This part carries and connects everything in a small servo module pinned to cardboard. Datum: the servo's output axis; x points to the cable, y to a switch.

- Servo case, up to 23 x 12.2 mm, centred at x = -5.2, enters from above. Its ears rest on top; M2 screws at x = -19.2 and 8.8, y = 0.
- Its three 1 mm wires pass with it, from the +x end round the +y corner, and rise beside the case at x = -13 to -9.5.
- Split pins: 4.2 mm holes on a centred 35 mm square; heads 9.2 mm.
- Jack legs, 0.8 x 0.3 mm: (18.25, 0), (21.4, -2.3), (27.4, -2.3).
- Switch legs, 0.6 x 0.3 mm: x = 0 and ±2.5, y = 25.35 and 28.65.
- Socket pins, 0.5 mm: x = 5.8, y = 9.5, 11, 12.5.
- Programmer: 2 x 3 pins, 2.54 mm pitch.
- Edge short of x = 30.4 and y = 30.8.
- Torque 0.157 N m; dry rooms; 2,000 yearly.

It must hold parts and wire them together, so it is a circuit board: FR4, 1.6 mm thick, etched, drilled and routed. The pin heads reach 29.35 mm from the axis, which sets a round outline of 60 mm.

The window is 23.6 x 12.6 mm, 0.3 mm clear at each end of the largest case and 0.2 mm at each side. Its corners are relieved to 1.6 mm across, since a router can't cut them square. A bay widens it to x = 8 and y = 7.5 for the wires. The screw hole at x = 8.8 would break into that bay, so it is a slot. The slot still flanks the screw in y, the direction of the load: 0.157 / 0.028 = 5.6 N, or about 3 MPa on the core of an M2 thread.

Leg holes are 0.2 mm or more over the legs' diagonals. The programmer's six 1 mm holes lie near the -y rim. Two tabs hold the board in its panel; 0.6 mm holes across each make it snap there.

The part in build123d (millimetres):

```python
"""Board."""

import math
from build123d import *

BOARD_D = 60
BOARD_T = 1.6
MOUNT_SQUARE = 35
MOUNT_D = 4.2
TAB_ANGLES, TAB_W, TAB_PROUD = (180, 270), 4, 0.3  # stubs of the panel's break-off tabs
BITE_D, BITE_PITCH, BITE_COUNT = 0.6, 0.9, 4  # drilled across each tab, which is broken there and sanded; drawn as part of the outline
HEADER_Y, HEADER_PITCH, HEADER_DRILL = -26.45, 2.54, 1.0  # AVR TPI header, 2 x 3, left empty
WINDOW_L, WINDOW_W, WINDOW_RELIEF_D = 23.6, 12.6, 1.6  # takes the largest 9 g case, 23 x 12.2
BAY_END, BAY_SIDE, BAY_FROM = 2, 1.5, (-13.5, -2.6)  # room beside the case for the lead, round one corner of the window
EAR_DRILL = 2.2  # clearance for the M2 screws; the one beside the bay opens into it
LEAD_AT, LEAD_PITCH, LEAD_DRILL = (5.8, 11), 1.5, 0.7
JACK_X = 30.4
JACK_L = 12
CONTACT_T = 0.3
JACK_LEGS = {"T": (-JACK_L - CONTACT_T / 2, 0, 0), "R": (-9, -2.3, 90), "S": (-3, -2.3, 90)}  # x, y and turn of tip, ring and sleeve
JACK_DRILL = 1.1
SWITCH_Y = 27
SWITCH_PITCH = 2.5
SWITCH_ROWS = 3.3
SWITCH_DRILL = 0.9
CASE_L = 22.4
CASE_W = 12
CASE_X = (CASE_W - CASE_L) / 2
EAR_PITCH = 28
EAR_HOLES = [(CASE_X + side * EAR_PITCH / 2, 0) for side in (-1, 1)]
MOUNT_HOLES = [(i * MOUNT_SQUARE / 2, j * MOUNT_SQUARE / 2) for i in (-1, 1) for j in (-1, 1)]
HEADER_HOLES = [(i * HEADER_PITCH, HEADER_Y + j * HEADER_PITCH / 2) for i in (1, 0, -1) for j in (1, -1)]  # pins 1 to 6
LEAD_HOLES = [(LEAD_AT[0], LEAD_AT[1] + k * LEAD_PITCH) for k in (1, 0, -1)]  # pulse, 5 V, ground
JACK_HOLES = {name: (JACK_X + x, y) for name, (x, y, _) in JACK_LEGS.items()}
SWITCH_HOLES = [(i * SWITCH_PITCH, SWITCH_Y + j * SWITCH_ROWS / 2) for j in (1, -1) for i in (-j, 0, j)]  # pins 1 to 6


def polar(radius, angle):
    return radius * math.cos(math.radians(angle)), radius * math.sin(math.radians(angle))


def board_outline():
    """The rim with its tab stubs, and the servo's window with relieved corners and a bay for the lead."""
    relief_r = WINDOW_RELIEF_D / 2
    bay_x, bay_y = CASE_W / 2 + BAY_END, CASE_W / 2 + BAY_SIDE
    with BuildSketch() as outline:
        Circle(BOARD_D / 2)
        for angle in TAB_ANGLES:
            with Locations(Location(polar(BOARD_D / 2 + TAB_PROUD, angle), angle)):
                Rectangle(TAB_W / 2, TAB_W, align=(Align.MAX, Align.CENTER))
                with GridLocations(0, BITE_PITCH, 1, BITE_COUNT):
                    Circle(BITE_D / 2, mode=Mode.SUBTRACT)
        with Locations((CASE_X, 0)):
            Rectangle(WINDOW_L, WINDOW_W, mode=Mode.SUBTRACT)
            with GridLocations(WINDOW_L - relief_r, WINDOW_W - relief_r, 2, 2):
                Circle(relief_r, mode=Mode.SUBTRACT)
        with Locations(BAY_FROM):
            RectangleRounded(bay_x - BAY_FROM[0], bay_y - BAY_FROM[1], relief_r, align=Align.MIN, mode=Mode.SUBTRACT)
        SlotCenterPoint((CASE_W / 2, 0), EAR_HOLES[1], EAR_DRILL, mode=Mode.SUBTRACT)
    return outline.sketch


with BuildPart() as board:
    extrude(board_outline(), amount=BOARD_T)
    for places, drill in ((MOUNT_HOLES, MOUNT_D), (EAR_HOLES[:1], EAR_DRILL), (HEADER_HOLES, HEADER_DRILL), (LEAD_HOLES, LEAD_DRILL),
                          (list(JACK_HOLES.values()), JACK_DRILL), (SWITCH_HOLES, SWITCH_DRILL)):
        with Locations(places):
            Hole(drill / 2)

result = board.part
```
